The frame of a pipette's drive. Datum: its axis and lower end. 20,000 a year.

- Lower end: an M11 x 1 ring clamps the tip cone on; a 5.18 mm spigot enters 1.2.
- Inside: a 6.6 mm spindle shoulder, and below it a 6.6 mm spring to be seated, 6.2 N.
- A 2 x 14 cross pin, front to rear, keeps the spindle from turning. Its centre travels from 17 to 44; stop it there against 65 N.
- Bearing, 9 x 3, at 46.5 to 49.5, with 0.2 of float below.
- Motor plate: four posts at ±8.1, ±7.1 stand at 47.5, 1.7 mm screws from below; centring walls of radius 8.88 left and right.
- An M2 guide screw from below, 12.6 behind the axis, its shoulder at 45.5. A pinion turns over it at 49.8.
- A slide runs outside, 4.5 to 26.5, bore radius 5.7 to 5.8.
- The handle grips 2 mm thick ears, 45.5 to 47.5, out to 11.3. Tips push up with 30 N.

Bearing seat, spindle bore and cone seat must share one axis, so they belong in one piece. Glass-filled PA6 is stiff enough, and moulding forms the seats without machining; only the M2 hole is drilled and tapped.

The body is a tube with walls of about 2 mm, drafted inside and out. One core from above makes the 9 mm bearing seat and the bore, 7.0 widening to 7.8. A lip 1.4 mm thick at the lower end seats the spring and leaves 5.3 for the spigot.

Two slots, 2.15 wide, guide the pin, and their ends stop it. 65 N on two walls of 2 x 2 mm is 8 MPa.

The 2 mm deck ends in the two ears, so a push on the tip goes straight into the handle. Curved walls of radius 8.87 centre the motor plate. The bearing seat starts at 46.3, which gives the float.

The part in CadQuery (millimetres):

```python
"""Chassis. Built on its nose, whose lip seats the piston spring; the guide pin's hole is cored small, then drilled and tapped."""

import math
import cadquery as cq

DRAFT = 0.6
CLEAR_D = 2
RISE = 14
BLOW_OUT = 2.5
EJECT = 10.5
BEARING_D = 9
BEARING_W = 3
BEARING_FLOAT = 0.2
HEAD_Z = 6.5
HEAD_L = 11
SHOULDER_D = 6.6
PIN_D = 2
PIN_UP = 9
NUT_Z = HEAD_Z + HEAD_L + RISE + 0.5
PLATE_T = 2
TRAY_Z = NUT_Z - 1
EAR_X = 11.3
EAR_Y = 4
REGISTER_R = 8.87
POSTS = [(x, y) for y in (-7.1, 7.1) for x in (-8.1, 8.1)]
GUIDE_Y = 12.6
GUIDE_THREAD = 2
GUIDE_RUN_OUT = 0.6
NOSE_Z, NOSE_D, NOSE_BORE, NOSE_LIP, NOSE_THREAD = -14.5, 11, 5.3, 1.4, 7


def turned(*points):
    """A round body about Z from its outline as (radius, height)."""
    return cq.Workplane("XZ").polyline(points).close().revolve(360, (0, 0, 0), (0, 1, 0))


def level(z):
    return cq.Workplane("XY", origin=(0, 0, z))


def sector(r0, r1, half):
    c, s = math.cos(math.radians(half)), math.sin(math.radians(half))
    return (
        cq.Workplane("XY")
        .moveTo(r0 * c, -r0 * s)
        .lineTo(r1 * c, -r1 * s)
        .threePointArc((r1, 0), (r1 * c, r1 * s))
        .lineTo(r0 * c, r0 * s)
        .threePointArc((r0, 0), (r0 * c, -r0 * s))
        .close()
    )


def both_sides(half):
    return [*half, *((-x, y) for x, y in reversed(half) if x)]


def tube_r(z):
    return NOSE_D / 2 + (z - NOSE_Z - NOSE_THREAD) * math.tan(math.radians(DRAFT))


def deck(z):
    """The plate, with its two ears, whose outline the chassis tray and the motor plate share."""
    points = both_sides([(4.3, -7.4), (5.9, -9), (10, -9), (10, 8.9), (4.5, 15.6)])
    outline = cq.Sketch().polygon([*points, points[0]]).vertices().fillet(1.9).reset()
    ears = level(z).rect(2 * EAR_X, 2 * EAR_Y).extrude(PLATE_T)
    return level(z).placeSketch(outline).extrude(PLATE_T).union(ears)


def pin_slots():
    """The cross pin's slots in the chassis; their ends stop the stroke both ways."""
    half, middle = PIN_D / 2 + 0.075, HEAD_Z + PIN_UP - NOSE_Z
    z0, z1 = middle - PIN_D / 2 - BLOW_OUT - EJECT, middle + PIN_D / 2 + RISE
    return level(z0).rect(2 * half, 80).extrude(z1 - z0)


tapped = True

tray, seat, top = TRAY_Z - NOSE_Z, NUT_Z - BEARING_FLOAT - NOSE_Z, NUT_Z + BEARING_W - NOSE_Z
hub, bore = BEARING_D / 2 + 1.4, SHOULDER_D / 2 + 0.2
deck_top = tray + PLATE_T

body = turned((0, 0), (NOSE_D / 2 - 0.5, 0), (NOSE_D / 2, 0.5), (NOSE_D / 2, NOSE_THREAD), (tube_r(TRAY_Z), tray), (hub, tray + 1), (hub, top), (0, top))
body = body.union(deck(tray))

# register for the motor plate, boss for the guide pin
register = sector(REGISTER_R - 1.3, REGISTER_R, 52).extrude(top - deck_top).translate((0, 0, deck_top))
boss = level(deck_top).center(0, GUIDE_Y).circle(2.4).extrude(top - deck_top)
body = body.union(register).union(register.mirror("YZ")).union(boss)

body = body.cut(turned((0, 0), (NOSE_BORE / 2, 0), (NOSE_BORE / 2, NOSE_LIP), (bore, NOSE_LIP), (bore + 0.42, seat), (BEARING_D / 2, seat), (BEARING_D / 2, top), (0, top)))
body = body.cut(pin_slots())
body = body.cut(level(tray).pushPoints(POSTS).circle(CLEAR_D / 2).extrude(PLATE_T))

guide = level(tray).center(0, GUIDE_Y)
body = body.cut(guide.circle((GUIDE_THREAD if tapped else 1.2) / 2).extrude(top - tray))
body = body.cut(level(tray).center(0, GUIDE_Y).circle((GUIDE_THREAD + 0.1) / 2).extrude(GUIDE_RUN_OUT))

result = body
```
